An image intensifier, a potted cylinder 31.5 mm across and 24 long, has to be held in line with the lens inside a UV camera. With the sensor on its back it weighs 54 g. The camera flies on a drone; at 2.4 g that makes 1.3 N, plus knocks in transport.

Origin in the middle of the housing, x across, z up, y rearward. The tube's axis is at x = -3, z = -8.2, and the tube spans y = 4.5 to 28.5. The housing is a smooth aluminium channel, inside ±25.8 wide and ±27.8 high, with a 1.2 mm wall. It offers two countersunk holes for M1.6 screws in its floor, at x = -16 and 10, y = 23.

The same part carries the camera's circuit board, which stands upright with its back on x = 18 and has M2 screws at y = 23, z = ±17. The assembly slides in from the rear. 800 a year.

A light tube and a board need one common foot on the housing's floor. I mill it from 6061 as a flat frame, 5 mm thick, which is enough for M2 and M1.6 threads in its edges. Everything is then cut from one side, apart from those threads.

The tube is bonded into a 31.6 mm bore, with a glue line of 0.05 mm. Clamping would squeeze a potted tube. Round the bore the frame is trimmed to 1.8 mm at the top and on the far side, where it carries little.

Below the bore only 3.8 mm of metal is left on the centre line. The floor screws stand 13 mm to either side of it, where there are 10 mm and the threads can run their full depth.

On the board's side a post 6 mm wide rises to z = 20.5 for the upper board screw; the lower one goes into the frame beside the bore. Black anodising keeps stray light down.

The part in CadQuery (millimetres):

```python
"""Tube holder."""

import math
import cadquery as cq

SIDES = (1, -1)  # left, right
GLUE = 0.05  # bond line
PITCH = {1.6: 0.35, 2: 0.4, 3: 0.5}
FLUSH_D = 1.6
FLUSH_L = 5
FLUSH_THREAD, M2_THREAD = FLUSH_L + 0.7, 5.8  # depth of a thread, from the screw's head
UV_H = 58
UV_WALL = 1.2
LENS_X = -3
UV_Z = -8.2
UNDER_SCREW = (13, 23)
TUBE_D = 31.5
UV_BOARD, UV_BOARD_AT, UV_BOARD_SCREW_Z = (58, 42, 1.2), (18, 6.8), 17


def slope(angle):
    return math.tan(math.radians(angle))


def tapped(place, d, depth):
    """Blind thread; the tap drill runs on two pitches, and ends in its point."""
    core, end = (d - PITCH[d]) / 2, depth + 2 * PITCH[d]
    profile = [(0, 0), (d / 2, 0), (d / 2, -depth), (core, -depth), (core, -end), (0, -end - core * slope(31))]
    thread = cq.Workplane("XZ").polyline(profile).close().revolve(360, (0, 0), (0, 1))
    return thread.val().moved(place.location)


under_screws = [cq.Plane((LENS_X + i * UNDER_SCREW[0], UNDER_SCREW[1], -UV_H / 2), (1, 0, 0), (0, 0, -1)) for i in SIDES]
uv_board_screw = cq.Plane((UV_BOARD_AT[0] + UV_BOARD[2], UNDER_SCREW[1], -UV_BOARD_SCREW_Z), (0, 1, 0), (1, 0, 0))

floor, post = UV_WALL - UV_H / 2, UV_BOARD_AT[0]
clamp = (
    cq.Workplane("XZ", origin=(0, UNDER_SCREW[1] + 2.5, 0))
    .polyline([(-20.6, floor), (post, floor), (post, 20.5), (post - 6, 20.5), (post - 6, 9.4), (-11, 9.4), (-20.6, -0.2)])
    .close()
    .extrude(5)
    .edges("|Y")
    .fillet(2.6)
    .faces("<Y")
    .workplane(origin=(LENS_X, 0, UV_Z))
    .hole(TUBE_D + 2 * GLUE)
    .faces(">X")
    .workplane(origin=(post, UNDER_SCREW[1], UV_BOARD_SCREW_Z))
    .hole(2)
)
for place in under_screws:
    clamp = clamp.cut(tapped(place, FLUSH_D, FLUSH_THREAD))
clamp = clamp.cut(tapped(uv_board_screw, 2, M2_THREAD + 1))

result = clamp
```
